- Body of an expulsion fuse: holds the gas pressure of an arc and keeps two live metal ends apart.
- Datum: the open lower mouth.
- Lower ferrule: 30.25 mm bore, from 5 to 32 mm. Upper ferrule: a 30.25 mm socket from 287 mm, with its floor at 307 mm. Both are bonded with epoxy.
- M3 screws through the ferrules reach 2 mm below a 30 mm surface: four at 295 mm, spaced 90 degrees, and two opposite each other at both 11.5 and 24 mm. Seen along the tube, the four stand 45 degrees round from the lower pairs, which are in line.
- A fibre liner, 17.7 mm outside, is bonded inside.
- Pressure: up to about 90 bar for an instant.
- Sun and rain.
- 50,000 a year.

Hoop stress from the gas is the main load, and wound glass-epoxy puts its fibres in that direction while insulating as well. The sockets and the liner leave room for a tube 30 mm outside and 18 mm inside, with 0.125 mm of glue all round in the ferrules and 0.15 mm round the liner. It is bought as wound tube and sawn to 307 mm.

For the screws I drill eight blind holes, 4.2 mm across and 3 mm deep. They are wider than the M3 tips, so epoxy sets round each tip and keys the ferrule without threads in the laminate. Drilling through would leave only the liner between the hot gas and the screws.

Under a hole 3 mm of wall remain. Taking the whole tube as that thin, 9 MPa gives 9 x (12² + 9²) / (12² - 9²) = 32 MPa, low for this material. The resin is a UV-stabilised grade.

The model, in FreeCAD:

```python
"""Fuse tube."""

import FreeCAD as App
import Part
from FreeCAD import Vector

TUBE_D = 30
TUBE_L = 307
TUBE_WALL = 6
BEAD_D = 36
UPPER_AT = 287
LOWER_AT = 5
UPPER_SCREWS = [(8, turn) for turn in (45, 135, 225, 315)]  # along the ferrule, round it
LOWER_SCREWS = [(along, turn) for along in (6.5, 19) for turn in (90, 270)]
DIMPLE_D, DIMPLE_DEPTH = 4.2, 3  # the screws' tips set in epoxy here

X = Vector(1, 0, 0)


def screw_seats(at, screws):
    seat = App.Placement(Vector(0, 0, BEAD_D / 2), App.Rotation())
    return [App.Placement(Vector(at + along, 0, 0), App.Rotation(X, turn)) * seat for along, turn in screws]


TUBE_SCREWS = screw_seats(UPPER_AT, UPPER_SCREWS) + screw_seats(LOWER_AT, LOWER_SCREWS)

tube = Part.makeCylinder(TUBE_D / 2, TUBE_L, Vector(0, 0, 0), X)
bore = Part.makeCylinder(TUBE_D / 2 - TUBE_WALL, TUBE_L, Vector(0, 0, 0), X)

depth = (BEAD_D - TUBE_D) / 2 + DIMPLE_DEPTH
dimple = Part.makeCylinder(DIMPLE_D / 2, depth, Vector(0, 0, -depth))
dimples = [dimple.transformed(seat.toMatrix()) for seat in TUBE_SCREWS]

result = tube.cut([bore] + dimples)
Part.show(result)
```
